- Bevel pinion at the foot of a vertical drive shaft; it turns a wheel axle at 90°.
- Datum: the point where the two axes cross, z up.
- Mate: 12-tooth acetal bevel gear, module 1, 20°, face 3.2. The axle must turn 1.25 times for each turn of the shaft.
- Shaft: knurled Ø2 steel end from z 4.8 to a shoulder at z 10.35.
- Above it, a fixed sleeve end at z 10.5: Ø6 outside, Ø3.75 at the mouth of its bore. It may take thrust.
- Case walls at x = ±8.9 and y = ±9.9.
- Torque: 34 mN·m rated, 180 mN·m at stall. Greased.
- 100,000 a year.

A step of 1.25 from a 12-tooth mate means 15 teeth. At module 1 the gear is 16 mm across, which fits the case.

At the middle of the face the pitch radius is 6.25 mm, so stall puts 180 ÷ 6.25 = 29 N on the teeth. With a mean module of 0.83 mm and a form factor of 0.34 that is 29 ÷ (3.2 × 0.83 × 0.34) = 32 MPa, fit for PA6 in short stalls, and nylon pairs well with the acetal mate.

Bevel teeth also push the pinion up the shaft, with about 8 N at stall. A Ø5 hub therefore rises to z 10.35, 0.15 mm under the sleeve, and passes the thrust to its end face instead of to the press fit.

The bore is 1.92 mm, to grip the knurl. A disc 1.1 mm thick backs the teeth and takes the gate at its edge. The back is hollowed round the hub, so that the moulding has no thick lump behind the teeth.

The part in CadQuery (millimetres):

```python
"""Shaft pinion."""

import cadquery as cq
from math import acos, asin, atan, cos, degrees, hypot, pi, radians, sin, tan

THIN = 1.6  # web between the gear's front and the hollow in its back
DRAFT = 0.6
LEAD = 0.3  # lead-in of the bore
PIN_D = 2
KNURL_BITE = 0.08
WHEEL_D = 24
AXLE_Z = WHEEL_D / 2
SLEEVE_FOOT_Z = 22.5
SHAFT_FLOAT = 0.15
SHAFT_LOW_Z = SLEEVE_FOOT_Z - SHAFT_FLOAT
PRESSURE = 20
SHAFT_TEETH, AXLE_TEETH, BEVEL_MODULE, BEVEL_FACE, BEVEL_BACKLASH, BEVEL_DISC = 15, 12, 1, 3.2, 0.2, 1.1
HUB_D = 5


def polar(r, angle):
    return r * cos(radians(angle)), r * sin(radians(angle))


def lean(height, angle=DRAFT):
    return abs(height) * tan(radians(angle))


def turned(points):
    """A solid of revolution about z from (radius, height) corners."""
    return cq.Workplane("XZ").polyline(points).close().revolve(360, (0, 0, 0), (0, 1, 0))


def post(d, root, tip):
    """A drafted round post, d across at its tip."""
    return turned([(0, root), (d / 2 + lean(tip - root), root), (d / 2, tip), (0, tip)])


def bore(d, mouth, end, lead=LEAD):
    """A cored hole with a lead-in at its mouth."""
    way = 1 if end > mouth else -1
    return turned([(0, mouth), (d / 2 + lead, mouth), (d / 2, mouth + way * lead), (d / 2, end), (0, end)])


def toothed(teeth, flank, root_r, z):
    """A gear's outline at height z from the (radius, half angle) points of a flank; the first tooth lies along +x."""
    foot = flank[0][1]
    tip_r, tip_angle = flank[-1]
    outline = cq.Workplane("XY", origin=(0, 0, z)).moveTo(*polar(root_r, -foot))
    for k in range(teeth):
        turn = 360 * k / teeth
        rise = [polar(r, turn - angle) for r, angle in flank]
        fall = [polar(r, turn + angle) for r, angle in reversed(flank)]
        outline = (
            outline.lineTo(*rise[0])
            .spline(rise[1:], includeCurrent=True)
            .threePointArc(polar(tip_r, turn), polar(tip_r, turn + tip_angle))
            .spline(fall[1:], includeCurrent=True)
            .lineTo(*polar(root_r, turn + foot))
            .threePointArc(polar(root_r, turn + 180 / teeth), polar(root_r, turn + 360 / teeth - foot))
        )
    return outline.close().val()


CONE_L = BEVEL_MODULE * hypot(SHAFT_TEETH, AXLE_TEETH) / 2


def bevel_cones(teeth, mate):
    """The angles of a bevel gear's root, pitch and tip cones."""
    return [atan(teeth / mate) + atan(depth * BEVEL_MODULE / CONE_L) for depth in (-1.25, 0, 1)]


def bevel_heights(teeth, mate):
    """From the cones' apex to the gear's front, and to the disc behind its teeth, which clears the mate's rim."""
    return (CONE_L - BEVEL_FACE) * cos(bevel_cones(teeth, mate)[0]), BEVEL_MODULE * (mate / 2 + 1)


def bevel(teeth, mate):
    """Straight bevel teeth with spherical involute flanks, on a disc. The cones' apex is the origin, and the gear lies along +z."""
    root, pitch, tip = bevel_cones(teeth, mate)
    base = asin(sin(pitch) * cos(radians(PRESSURE)))
    front, back = bevel_heights(teeth, mate)
    toe, rim_r = CONE_L - BEVEL_FACE, BEVEL_MODULE * (teeth + 1) / 2

    def roll(cone):
        return acos(min(cos(cone) / cos(base), 1)) / sin(base) - acos(min(tan(base) / tan(cone), 1))

    half = (pi - BEVEL_BACKLASH / BEVEL_MODULE) / (2 * teeth) + roll(pitch)
    flank = [(tan(cone), degrees(half - roll(cone))) for cone in (base + (tip - base) * k / 6 for k in range(7))]
    sections = [toothed(teeth, [(z * slope, angle) for slope, angle in flank], z * tan(root), z) for z in (front / 2, back)]
    disc = cq.Workplane("XY", origin=(0, 0, back)).circle(2 * rim_r).extrude(BEVEL_DISC)
    # the blank trims the teeth and the disc to one rim
    blank = turned([
        (0, front),
        (toe * sin(root) - 0.1, front),
        (toe * sin(tip + 0.05), toe * cos(tip + 0.05)),
        (rim_r, front / 2),
        (rim_r, back + BEVEL_DISC),
        (0, back + BEVEL_DISC),
    ])
    return cq.Workplane(obj=cq.Solid.makeLoft(sections, True)).union(disc).intersect(blank)


(front, back), top = bevel_heights(SHAFT_TEETH, AXLE_TEETH), SHAFT_LOW_Z - AXLE_Z
web = front + THIN
hollow = turned([(0, web), (web - 2, web), (back + BEVEL_DISC - 2.2, back + BEVEL_DISC), (0, back + BEVEL_DISC)])
result = (
    bevel(SHAFT_TEETH, AXLE_TEETH)
    .cut(hollow)
    .union(post(HUB_D, web, top))  # its hub takes the teeth's thrust to the end of the fixed sleeve above it
    .cut(bore(PIN_D - KNURL_BITE, top, front))
)
```
